- Datum: z = 0 in the wheel's middle plane, +z away from the motor.
- Shaft: 3 mm, with a flat that leaves 2.5 mm, from z = -2.15 to its end at z = 5.9. Below that it is round.
- The shaft's bush ends at z = -3.4. The gearbox behind it is 12 × 10 mm, with its face at z = -4.1. The motor's bracket begins at z = -11.5.
- Tyre, unstretched: two beads of 25.9 mm bore, either side of a channel 34.1 mm across and 9.6 mm wide at its floor. Its outer faces are at z = ±9.25, its tread 43 mm across.
- Job: joins tyre to shaft on a small robot, and gives a later optical sensor on the motor side a mark at least every 15 mm of travel.
- Loads: 0.12 N m at stall; 12.5 N radial.
- It must go on by hand with under 20 N, which passes through the gearbox.
- 12,000 a year, from moulds without side cores.

Torque, easy fitting and the sensor marks settle this part. Acetal is tough and slippery, and one two-plate mould, parted in the rim's flange, forms it all.

The D-bore bears on the flat for about 7.5 mm, so stall gives 3 × 120 / (1.12² × 7.5) = 38 MPa, which acetal bears. The bore has 0.1 mm of play. Two crush ribs, 1 mm long with 0.08 mm of bite, press the shaft on its flat, and a slit lets the boss spring. I estimate 16 N to push it on, to be tested. A shoulder stops on the end of the flat and keeps the boss 0.5 mm off the bush.

The 26.6 mm drum and 35 mm rim are 2.6% over the tyre's bores, so it grips by stretch. The rim is a 1.2 mm flange with staggered lugs, which avoids a thick ring and draws both ways.

Twelve teeth surround the gearbox with 3 mm to spare and give a mark every 11.3 mm. Six ribs stiffen the 2 mm web.

CAD program (build123d, mm):

```python
"""Hub."""

from math import atan, cos, degrees, radians, sin, tan
from build123d import *

TRACK = 71.6
GEARBOX_FACE_X = 31.7
HUB_WIDTH = 13.4
HUB_DRAFT = 1
DRUM_D, DRUM_BORE = 26.6, 21.6
WEB, WEB_FILLET = 2, 0.6
RIM_D, RIM_WIDTH = 35, 8.2
RIM_FLANGE, LUG_WIDTH, LUG_BEVEL = 1.2, 3.8, 1.2
TEETH, TOOTH_WIDTH, TOOTH_LENGTH, TOOTH_EDGE = 12, 3, 5.2, 0.4
RIBS, RIB_WIDTH, RIB_HEIGHT = 6, 1.2, 2.4
BOSS_D, BOSS_Z = 7.5, -2.9
SLIT_WIDTH, SLIT_REACH = 1, 7.6
BORE_PLAY = 0.1  # round the N20's 3 mm D-shaft
GRIP_RIB_D, GRIP_RIB_BITE, GRIP_RIB_ANGLE = 0.5, 0.08, 50  # a crush rib on each lip of the slit presses the shaft on its flat
GRIP_RIB_LENGTH = 1  # short and fine, so that they flatten and the wheel goes on with about 16 N, which the gearbox bears
PILOT_D, BORE_LEAD_IN, BORE_RAMP = 3.2, 0.2, 0.6
SHAFT_D, SHAFT_FLAT, SHAFT_LENGTH, FLAT_START = 3, 2.5, 10, 1.95  # the N20's catalogue shaft
WHEEL_OFFSET = TRACK / 2 - GEARBOX_FACE_X
HUB_FACE_Z = SHAFT_LENGTH - WHEEL_OFFSET  # flush with the shaft's end
HUB_STOP_Z = FLAT_START - WHEEL_OFFSET
GRIP_END_Z = HUB_STOP_Z + GRIP_RIB_LENGTH
TOOTH_TIP_Z = HUB_FACE_Z - HUB_WIDTH
ON_Z = (Align.CENTER, Align.CENTER, Align.MIN)


def level(z):
    return Plane.XY.offset(z)


def polar(radius, angle):
    return radius * cos(radians(angle)), radius * sin(radians(angle))


def d_section(radius, flat_play):
    """A hole of that radius for the D-shaft, with its flat toward -x."""
    with BuildSketch() as section:
        Circle(radius)
        split(bisect_by=Plane.YZ.offset(SHAFT_D / 2 - SHAFT_FLAT - flat_play))
    return section.sketch


def hub_rim():
    """A thin flange with staggered lugs on its two sides, which the tyre is stretched over."""
    inside = DRUM_D / 2 - 0.4
    with BuildPart() as rim:
        Cylinder(RIM_D / 2 + 1, RIM_FLANGE)
        Hole(inside)
        for side, stagger in ((-1, 0), (1, 180 / TEETH)):
            with BuildSketch():
                with PolarLocations(inside - 0.2, TEETH, start_angle=stagger):
                    Rectangle(RIM_D / 2 + 1 - inside, LUG_WIDTH, align=(Align.MIN, Align.CENTER))
            extrude(amount=side * RIM_WIDTH / 2, taper=HUB_DRAFT)
        with BuildSketch(Plane.XZ):
            end = RIM_D / 2 - RIM_WIDTH / 2 * tan(radians(HUB_DRAFT))
            Polygon((0, 0), (RIM_D / 2, 0), (end, RIM_WIDTH / 2 - LUG_BEVEL), (end - LUG_BEVEL, RIM_WIDTH / 2), (0, RIM_WIDTH / 2), align=None)
            mirror(about=Plane.XZ)
        revolve(axis=Axis.Z, mode=Mode.INTERSECT)
    return rim.part


slope = tan(radians(HUB_DRAFT))
drum, bore, web_z = DRUM_D / 2, DRUM_BORE / 2, HUB_FACE_Z - WEB
with BuildPart() as hub:
    # Boss, web and drum
    with BuildSketch(Plane.XZ) as section:
        roots = [(BOSS_D / 2 + (web_z - BOSS_Z) * slope, web_z), (bore - (web_z - TOOTH_TIP_Z) * slope, web_z)]
        Polygon((0, BOSS_Z), (BOSS_D / 2, BOSS_Z), *roots, (bore, TOOTH_TIP_Z), (drum + TOOTH_TIP_Z * slope, TOOTH_TIP_Z),
                (drum, 0), (drum - HUB_FACE_Z * slope, HUB_FACE_Z), (0, HUB_FACE_Z), align=None)
        fillet([section.vertices().sort_by_distance(root)[0] for root in roots], WEB_FILLET)
    revolve(axis=Axis.Z)
    # Gaps between the teeth
    with BuildSketch(level(TOOTH_TIP_Z + TOOTH_LENGTH)):
        with PolarLocations(0, TEETH):
            near, far = bore - 1, drum + 1
            Polygon((near, TOOTH_WIDTH / 2), (far, TOOTH_WIDTH / 2),
                    *[Vector(r, -TOOTH_WIDTH / 2).rotate(Axis.Z, 360 / TEETH) for r in (far, near)], align=None)
    extrude(amount=-TOOTH_LENGTH, taper=-HUB_DRAFT, mode=Mode.SUBTRACT)
    fillet(hub.edges().group_by(Axis.Z)[0], TOOTH_EDGE)
    add(hub_rim())
    # Ribs
    with BuildSketch(level(web_z)):
        with PolarLocations((BOSS_D + DRUM_BORE) / 4, RIBS, start_angle=180 / RIBS):
            Rectangle((DRUM_BORE - BOSS_D) / 2 + 1, RIB_WIDTH)
    extrude(amount=-RIB_HEIGHT, taper=HUB_DRAFT)
    # A round pilot, whose floor stops on the end of the shaft's flat and keeps the boss off the bush
    with Locations((0, 0, BOSS_Z)):
        Cylinder(PILOT_D / 2, HUB_STOP_Z - BOSS_Z, align=ON_Z, mode=Mode.SUBTRACT)
        Cone(PILOT_D / 2 + 2 * BORE_LEAD_IN, PILOT_D / 2, 2 * BORE_LEAD_IN, align=ON_Z, mode=Mode.SUBTRACT)
    # D-bore with its two crush ribs and its ramp, and the slit that lets the boss spring
    shaft_room = d_section((SHAFT_D + BORE_PLAY) / 2, 0)
    with BuildSketch(level(HUB_STOP_Z)):
        add(shaft_room)
        with Locations(*[polar((SHAFT_D + GRIP_RIB_D) / 2 - GRIP_RIB_BITE, way * GRIP_RIB_ANGLE) for way in (-1, 1)]):
            Circle(GRIP_RIB_D / 2, mode=Mode.SUBTRACT)
    extrude(amount=GRIP_RIB_LENGTH, mode=Mode.SUBTRACT)
    extrude(level(GRIP_END_Z) * shaft_room, HUB_WIDTH, mode=Mode.SUBTRACT)
    extrude(level(HUB_STOP_Z) * d_section(PILOT_D / 2, BORE_LEAD_IN / 2), 2 * BORE_RAMP,
            taper=degrees(atan(BORE_LEAD_IN / BORE_RAMP)), mode=Mode.SUBTRACT)
    Box(SLIT_REACH, SLIT_WIDTH, 2 * HUB_WIDTH, align=(Align.MIN, Align.CENTER, Align.CENTER), mode=Mode.SUBTRACT)

result = hub.part
```
